A toy puppy's head has a coloured front shell with a window for eye rings, cheeks and chin, and this white piece fills the window and carries the features and the circuit board. From the middle of the head's underside on its seam (x sideways, y up, z forward, in mm), the oval eyes, 17.6 by 22.9, sit at ±18.9, 49.7, 32.6, turned 26° outward, 10° up and rolled 4° top outward, each with a 3 mm peg that is hot-staked behind; the nose, 14.2 by 12.5 at its base, sits at 0, 33.8, 46.5, held by a 2.3 mm tapping screw from behind, and the mouth's 3 mm peg, staked too, comes in at 0, 15. The board's holes are at ±20, 28 with its front face at z 20, the back of the head is drawn up to this piece at ±19, 8, z 7, and nothing may come loose under a child's 67 N pull; 100,000 a year.

White against a coloured head, without paint, means a separate moulding, and ABS matches and bonds to the shell round it. Its edge follows the window with a 0.1 mm gap, drafted 3° round the eyes, and its skin stands 0.3 mm proud, so a small mismatch looks intended.

Everything has to leave the mould straight forward or back. The eyes are turned outward, so their sockets are flared cones, 1.5 mm deep with 1.4 mm of wall behind. The pegs' holes run straight through though the pegs slant, so they are 3.6 mm wide for a 3 mm peg. Nose and mouth lie in shallow seats of their own, which hide their edges.

Four 4.6 mm bosses stand on the back, with cored holes for tapping screws: two end at z 20 for the board, two at z 7 for the back of the head. The lower pair ties the mask to the rear shell, so the chin doesn't hang on the bonded edge alone.

The part in CadQuery (millimetres):

```python
"""Face mask."""

import math
import cadquery as cq

WALL = 1.6
LIMB_WALL = 1.4
SKIN_DRAFT, DRAFT, NOTCH_DRAFT = 0.03, 1, 3  # slope of the skins at their partings; degrees on bosses and ribs, and in openings
GAP = 0.1  # at seams
FACE = ((0, 38, 0, 40.5, 37, 34, 0, 2.8, 1),  # skull
        (0, 19, 0, 35, 23.5, 41, 0, 2.5, 2.5),  # jaw
        (0, 52.5, 0, 34.5, 24, 39, 0, 2.2, 2),  # brow
        (23.5, 29, 8, 15, 13, 32.5, 20, 2.2, 2.2),  # cheeks
        (0, 31, 14, 20, 11, 34, 0, 2.2, 2),  # root of the muzzle
        (0, 34.5, 20, 12, 9.5, 34.5, 0, 3.2, 2.2),  # muzzle
        (6, 27.5, 28, 10.5, 7, 22.5, 20, 2.8, 1.5),  # upper lips
        (4.5, 12.5, 18, 8, 12, 25.5, -28, 3.2, 1.5),  # chin
        (17.5, 23.5, 44, 3.5, 2.2, 4, 20, 2, -1.2))  # dimples
PILOT = 1.85
SCREW_HOLE = 2.5
BOSS = 4.6
SEAT, SPIGOT = 2.5, 1.0  # the floor under a screw's head in the back of the head, and how far the boss enters it
HEAD_FLOOR, MASK_PROUD = 0.1, 0.3
JAW_SCREW = (19, 8)
JAW_SEAT = -5.5
EYE_RING = ((6.8, 42.7), (5.2, 51), (7.8, 59.5), (18.4, 65.6), (27.6, 60.2), (31.6, 48), (29, 35.5))  # three arcs
WINDOW_DEPTHS = (18, 32, 66)  # the rings are drafted from the first to the last, and true at the second
CHEEK_LINE = ((30, 36.8), (13, 30.3), (3, 13))  # z and y of an arc
FLOOR_TONGUE = (17, 12.5)  # the floor round the neck belongs to the head front
EYE_AT = (18.9, 49.7, 32.6)
EYE = (cq.Location(EYE_AT) * cq.Location((0, 0, 0), (0, 1, 0), 26)
       * cq.Location((0, 0, 0), (1, 0, 0), -10) * cq.Location((0, 0, 0), (0, 0, 1), -4))
EYE_R = 8.8
EYE_OVAL = 1.3
EYE_SUNK = 1.5
EYE_FLARE = 0.63
STAKE_D = 3
STAKE_HOLE = 3.6
BOARD_AT = (0, 28, 20)
BOARD_HOLES = ((-20, 0), (20, 0))
NOSE_AT = (0, 33.8, 46.5)
NOSE_R = 7.1
NOSE_OVAL = 0.88
MOUTH = ((0, 20.2), (7, 19.6), (14.3, 21.3), (8.8, 14.2), (3.2, 9.6), (0, 8.5))  # one half: upper lip, lower lip, chin
MOUTH_R = 25
MOUTH_FLOOR = 39.7
MOUTH_PEG = (0, 15)


def polar(at, length, angle):
    return (at[0] + length * math.cos(math.radians(angle)), at[1] + length * math.sin(math.radians(angle)))


def bearing(a, b):
    return math.degrees(math.atan2(b[1] - a[1], b[0] - a[0]))


def level_of(lobes):
    """A measure that is negative inside the blended lobes. Each lobe runs back to the parting, so that a half leaves its mould."""
    ready = [(x, y, z, a, b, c, math.cos(math.radians(turn)), math.sin(math.radians(turn)), n, k) for x, y, z, a, b, c, turn, n, k in lobes]

    def level(px, py, pz):
        total = None
        for x, y, z, a, b, c, cos, sin, n, k in ready:
            across = math.hypot(((px - x) * cos + (py - y) * sin) / a, ((py - y) * cos - (px - x) * sin) / b)
            along = max((pz - z) / math.copysign(c, k), 0)
            own = ((across ** n + along ** n) ** (1 / n) - 1) * min(a, b)
            if total is None:
                total = own
            else:
                lead = (total - (own if k > 0 else -own)) / k
                total -= k * (max(lead, 0) + math.log1p(math.exp(-abs(lead))))
        return total + SKIN_DRAFT * pz
    return level


def meet(level, start, way, far):
    """Where a ray leaves the skin: the point."""
    for _ in range(60):
        spot = [s + far * w for s, w in zip(start, way)]
        miss = level(*spot)
        if abs(miss) < 0.002:
            break
        rise = (level(*[s + 0.01 * w for s, w in zip(spot, way)]) - miss) * 100
        far -= max(-1, min(1, miss / max(rise, 0.1)))
    return spot, far


def normal_at(level, spot):
    rise = [level(*[c + 0.2 * (k == m) for m, c in enumerate(spot)]) - level(*[c - 0.2 * (k == m) for m, c in enumerate(spot)]) for k in range(3)]
    return [r / math.hypot(*rise) for r in rise]


def sections(lobes, spine, lift, steep, count):
    """Cross-sections of a half skin, fanned out from a spine in the parting plane; they run on past the parting."""
    level, curve, rows = level_of(lobes), cq.Edge.makeLine(*[cq.Vector(*p) for p in spine]), []
    slender = curve.Length() / (curve.Length() + 30)
    for i in range(count[0]):
        u = 2 * i / (count[0] - 1) - 1
        along = (1 + math.sin(u * math.pi / 2)) / 2
        foot, ahead = curve.positionAt(along), curve.tangentAt(along)
        fan, row, far = u * (1 - slender + slender * u ** 4), [], 3
        for j in range(count[1]):
            v = 2 * j / (count[1] - 1) - 1
            flat = (ahead * (fan * math.sqrt(1 - 0.3 * v * v)) + cq.Vector(-ahead.y, ahead.x, 0) * (v * math.sqrt(1 - 0.3 * fan * fan))) * 1.75
            lean = flat.Length or 1e-9
            way = (flat.x * math.sin(lean) / lean, flat.y * math.sin(lean) / lean, steep * math.cos(lean))
            spot, far = meet(level, (foot.x, foot.y, lift * math.cos(lean)), way, far)
            row.append(spot)
        rows.append(row)
    for _ in range(3):  # spread the points evenly, and put them back on the skin
        for _ in range(6):
            rows = list(zip(*[[row[0], *[[(a + b + c) / 3 for a, b, c in zip(*three)] for three in zip(row, row[1:], row[2:])], row[-1]] for row in rows]))
        rows = [[meet(level, spot, normal_at(level, spot), 0)[0] for spot in row] for row in rows]
    return [[(cq.Vector(*spot), cq.Vector(*normal_at(level, spot))) for spot in row] for row in rows]


def under(rows, wall, block, near=0.05):
    """What lies in the block on the inner side of the surface through the sections, one wall in."""
    surface = cq.Face.makeSplineApprox([[spot - normal * wall for spot, normal in row] for row in rows], tol=near, minDeg=3, maxDeg=3)
    spot, normal = rows[len(rows) // 2][len(rows[0]) // 2]
    return next(s for s in block.split(surface).Solids() if s.isInside(spot - normal * (wall + 1)))


def skin(lobes, spine, lift, steep, count, wall=0.0):
    """One half of a sculpted body, above the plane z = 0. With a wall it is the room inside, which reaches a little past that plane."""
    half_space = cq.Solid.makeBox(400, 400, 100, cq.Vector(-200, -200, -0.3 * (wall > 0)))
    return under(sections(lobes, spine, lift, steep, count), wall, half_space, 0.2 if wall > 0 else 0.05)


def paired(lobes):
    """Lobes that stand off the middle, on both sides."""
    return tuple(m for l in lobes for m in ([l, (-l[0], *l[1:6], -l[6], *l[7:])] if l[0] else [l]))


FACE_SPINE = ((0, 28), (0, 29))


def pin(at, d, z0, z1):
    return cq.Solid.makeCylinder(d / 2, z1 - z0, cq.Vector(at[0], at[1], z0))


def post(at, d, z0, z1, draft=DRAFT):
    """A round boss or core, d across at z0 and growing toward z1."""
    height = z1 - z0
    return cq.Solid.makeCone(d / 2, d / 2 + height * math.tan(math.radians(draft)), height, cq.Vector(at[0], at[1], z0))


def block(x0, x1, y0, y1, z0, z1, draft=DRAFT):
    """A rectangular block that grows from z0 toward z1."""
    grow = abs(z1 - z0) * math.tan(math.radians(draft))
    return (
        cq.Workplane("XY", origin=((x0 + x1) / 2, (y0 + y1) / 2, z0))
        .rect(x1 - x0, y1 - y0)
        .workplane(offset=z1 - z0)
        .rect(x1 - x0 + 2 * grow, y1 - y0 + 2 * grow)
        .loft(ruled=True)
        .val()
    )


def pilot(at, mouth, end):
    """The cored hole that a tapping screw cuts its thread in."""
    return post(at, PILOT, mouth, end, -DRAFT * 0.6)


def both_sides(at):
    return [(side * at[0], *at[1:]) for side in (1, -1)]


def below_floor(wall=0.0):
    return block(-60, 60, -20, HEAD_FLOOR + wall, -0.5, 60)


def face_window(gap):
    """What the mask takes of the head's front: both eye rings, and the cheeks down to the chin."""
    (low, level, top), (wide, deep) = WINDOW_DEPTHS, FLOOR_TONGUE
    outlines = []
    for z in (low, top):
        grow = (z - level) * math.tan(math.radians(NOTCH_DRAFT)) - gap
        ring = [(EYE_RING[0][0] - 1.8 * grow, EYE_RING[0][1] + grow), *[polar(at, grow, bearing(EYE_AT, at)) for at in EYE_RING[1:]]]
        other = [(-x, y) for x, y in reversed(ring)]
        outlines.append(
            cq.Workplane("XY", origin=(0, 0, z))
            .moveTo(*ring[0])
            .threePointArc(ring[1], ring[2])
            .threePointArc(ring[3], ring[4])
            .threePointArc(ring[5], ring[6])
            .lineTo(ring[-1][0] - 4, 30)
            .lineTo(4 - ring[-1][0], 30)
            .lineTo(*other[0])
            .threePointArc(other[1], other[2])
            .threePointArc(other[3], other[4])
            .threePointArc(other[5], other[6])
            .close()
            .val()
        )
    cheeks = (
        cq.Workplane("ZY")
        .moveTo(*CHEEK_LINE[0])
        .threePointArc(*CHEEK_LINE[1:])
        .lineTo(CHEEK_LINE[-1][0], -12)
        .lineTo(top, -12)
        .lineTo(top, CHEEK_LINE[0][1] + 2)
        .close()
        .offset2D(-gap, "intersection")
        .extrude(70, both=True)
    )
    return (
        cq.Workplane(obj=cq.Solid.makeLoft(outlines, True))
        .union(cheeks)
        .cut(cq.Workplane(obj=block(-wide - gap, wide + gap, -20, WALL + 1.5, deep + gap, -1, NOTCH_DRAFT)))
        .val()
    )


def oval(part, ratio):
    return part.transformGeometry(cq.Matrix([[1, 0, 0, 0], [0, ratio, 0, 0], [0, 0, 1, 0]]))


def eye_socket(wall):
    """The cone in which an eye lies; it flares so that the mask leaves its mould."""
    low, r = EYE_SUNK + wall, EYE_R + GAP + 1.2 * wall
    cone = cq.Solid.makeCone(r - low * EYE_FLARE, r + 3 * EYE_FLARE, low + 3, cq.Vector(0, 0, -low))
    return oval(cone, EYE_OVAL).moved(EYE)


def eye_holes():
    """Where the eyes' pegs pass the middle of the sockets' floors."""
    return both_sides((EYE * cq.Location((0, 0, -EYE_SUNK - LIMB_WALL / 2))).toTuple()[0])


def mouth_prism(grow, z0, z1):
    """The mouth's outline, grown at z0 and narrowing down to z1."""
    other = [(-x, y) for x, y in MOUTH]
    outline = (
        cq.Workplane("XY", origin=(0, 0, z0))
        .moveTo(*MOUTH[0])
        .threePointArc(MOUTH[1], MOUTH[2])
        .threePointArc(MOUTH[3], MOUTH[4])
        .threePointArc(MOUTH[5], other[4])
        .threePointArc(other[3], other[2])
        .threePointArc(other[1], MOUTH[0])
        .close()
        .val()
    )
    rim = outline.offset2D(grow, "arc")[0]
    foot = rim.offset2D(-(z0 - z1) * math.tan(math.radians(DRAFT)), "intersection")[0]
    return cq.Solid.makeLoft([rim, foot.translate(cq.Vector(0, 0, z1 - z0))])


def mouth_round(grow):
    return cq.Solid.makeCylinder(MOUTH_R + grow, 30, cq.Vector(0, 0, MOUTH_FLOOR - MOUTH_R), cq.Vector(0, 1, 0))


def nose_socket(wall):
    return oval(post((0, 0), 2 * (NOSE_R + GAP + wall), -wall, 15), NOSE_OVAL).moved(cq.Location(NOSE_AT))


bosses = [(*at, SEAT - SPIGOT - JAW_SEAT) for at in both_sides(JAW_SCREW)] + [(x, BOARD_AT[1] + y, BOARD_AT[2]) for x, y in BOARD_HOLES]

room = (
    skin(paired(FACE), FACE_SPINE, 16, 1.4, (71, 71), WALL)
    .cut(below_floor(WALL), eye_socket(LIMB_WALL), eye_socket(LIMB_WALL).mirror("YZ"), nose_socket(LIMB_WALL))
    .cut(mouth_prism(LIMB_WALL + 0.3, 50, 28).cut(mouth_round(-LIMB_WALL)))
    .cut(*[post(at, BOSS, at[2], 45) for at in bosses])
    .clean()
)

mask = (
    skin(paired(FACE), FACE_SPINE, 16, 1.7, (101, 101), -MASK_PROUD)
    .intersect(face_window(GAP))
    .cut(below_floor(), eye_socket(0), eye_socket(0).mirror("YZ"), nose_socket(0), mouth_prism(0.3, 50, 28).cut(mouth_round(0)))
    .cut(room)
    .cut(*[pilot(at, at[2], at[2] + 16) for at in bosses], pin(NOSE_AT, SCREW_HOLE, 40, 50), pin(MOUTH_PEG, STAKE_D + GAP, 30, 43))
    .cut(*[pin(at, STAKE_HOLE, at[2] - 3, at[2] + 3) for at in eye_holes()])
    .clean()
)

result = cq.Workplane(obj=mask)
```
